The stand of a laboratory microscope has a hollow wing at its right rear. This part closes the wing's open outer face and gives it a coloured surface.

- Coordinates lie in the wing's face: first figure backward, second upward from the bench, in mm.
- Seen level from the side, the wing's outline runs from (92, 0) by an arc through (137, 88) to (153, 192), by an arc through (163, 201) to (173, 192), by an arc through (176.5, 115) to (159, 0), and straight back. The face leans inward by 6.4°, so along it the outline's heights are 0.6% greater, and its crown lies at 202.3 mm instead of 201. The inside of its wall lies 2.7 mm within this outline at the foot and 3.2 mm at the top; its floor ends at 7 mm height.
- Two bosses stand inside at (132, 30) and (163, 160). Their ends lie 2 mm under the face, each with a hole 3.4 mm wide and 6 mm deep.
- The outside must finish flush and show no fixings.
- No load beyond knocks and wiping with 70% ethanol.
- 3,000 a year.

The part carries nothing, but it has a curved outline, a clean visible face and 3,000 copies a year. That suits injection-moulded ABS, coloured right through so that scratches do not show another colour.

The panel is 2 mm thick, which brings it flush when it rests on the bosses. Its edge follows the wing's outline 3.5 mm inside, so at least 0.3 mm stays free along the wall for the scatter of both pieces. The edge is drawn without the stretch of the leaning face, so the gap widens to about 1.6 mm at the top. The lower edge is cut at 8.3 mm, clear of the wing's floor. The edges have 1° of draft toward the outside.

Two pegs, 2.9 mm thick and 4 mm long, enter the 3.4 mm holes. The 0.25 mm all round them is room for adhesive and lets the panel be centred by eye. Solid pegs would show: 2.9 mm of solid plastic behind a 2 mm wall shrinks as it cools and draws a dimple into the visible face. So each peg has a 1.5 mm hole from its end to the panel's back, which leaves a wall of 0.7 mm. The plastic enters through the panel's back, 6 mm from the middle of a peg. There the gate mark is hidden, and its stub stays clear of the boss, which is 6 mm wide and must bear the panel flush. The panel is held only at these two places, and a hard push between them will make it flex.

The model, in OpenSCAD:

```openscad
// Right trim. The blue panel that closes a wing: way is 1 on the right and -1 on the left.

$fn = 96;

FOOT = 4;
WING = [[92, 0], [153, 192, 137, 88], [173, 192, 163, 201], [159, 0, 176.5, 115]];
TRIM_PEGS = [[132, 30], [163, 160]];
TRIM_T = 2;

way = 1;
inset = 3.5;
taper = 1;
arc_steps = 64;
eps = 0.01;

function xy(p) = [p[0], p[1]];
function unit(v) = v / norm(v);

// Centre of the circle through a, b and c.
function centre(a, b, c) =
    let (d = 2 * (a[0] * (b[1] - c[1]) + b[0] * (c[1] - a[1]) + c[0] * (a[1] - b[1])))
    [
        ((a * a) * (b[1] - c[1]) + (b * b) * (c[1] - a[1]) + (c * c) * (a[1] - b[1])) / d,
        ((a * a) * (c[0] - b[0]) + (b * b) * (a[0] - c[0]) + (c * c) * (b[0] - a[0])) / d
    ];

// Points from a through b towards c, without c itself.
function arc(a, b, c) =
    let (
        m = centre(a, b, c),
        r = norm(a - m),
        start = atan2(a[1] - m[1], a[0] - m[0]),
        sweep = 2 * atan2(cross(b - a, c - b), (b - a) * (c - b))
    )
    [for (i = [0 : arc_steps - 1])
        let (t = start + sweep * i / arc_steps)
        m + r * [cos(t), sin(t)]];

// A clockwise outline through points. [x, y, xm, ym] is reached by an arc through [xm, ym].
function outline(points) = [
    for (i = [0 : len(points) - 1])
        let (a = points[i], b = points[(i + 1) % len(points)])
        each (len(b) == 4 ? arc(xy(a), [b[2], b[3]], xy(b)) : [xy(a)])
];

// Moves every edge of a clockwise outline inwards by d, with sharp corners.
function shrink(points, d) =
    let (n = len(points))
    [for (i = [0 : n - 1])
        let (
            u = unit(points[i] - points[(i + n - 1) % n]),
            v = unit(points[(i + 1) % n] - points[i]),
            nu = [u[1], -u[0]],
            nv = [v[1], -v[0]]
        )
        points[i] + d * (nu + nv) / (1 + nu * nv)];

// The drafted plate, from z = -TRIM_T up to 0.
module plate() {
    edge = outline(WING);
    n = len(edge);
    low = shrink(edge, inset);
    high = shrink(edge, inset + TRIM_T * tan(taper));
    polyhedron(
        points = concat(
            [for (p = low) [p[0], p[1], -TRIM_T]],
            [for (p = high) [p[0], p[1], 0]]
        ),
        faces = concat(
            [[for (i = [0 : n - 1]) n - 1 - i]],
            [[for (i = [0 : n - 1]) n + i]],
            [for (i = [0 : n - 1]) let (j = (i + 1) % n) [n + j, n + i, i]],
            [for (i = [0 : n - 1]) let (j = (i + 1) % n) [n + j, i, j]]
        ),
        convexity = 4
    );
}

module trim() {
    difference() {
        plate();
        // Leaning lower edge, above the foot
        translate([0, FOOT + 4.3, 0])
            rotate([-atan(0.02), 0, 0])
                translate([80, -20, -5])
                    cube([100, 20, 10]);
    }
    for (at = TRIM_PEGS)
        translate([at[0], at[1], -TRIM_T - 4])
            difference() {
                cylinder(d = 2.9, h = 4 + eps);
                // Hollow up to the plate's back, so that the visible face doesn't sink
                translate([0, 0, -1])
                    cylinder(d = 1.5, h = 6);
            }
}

mirror([way < 0 ? 1 : 0, 0, 0])
    trim();
```
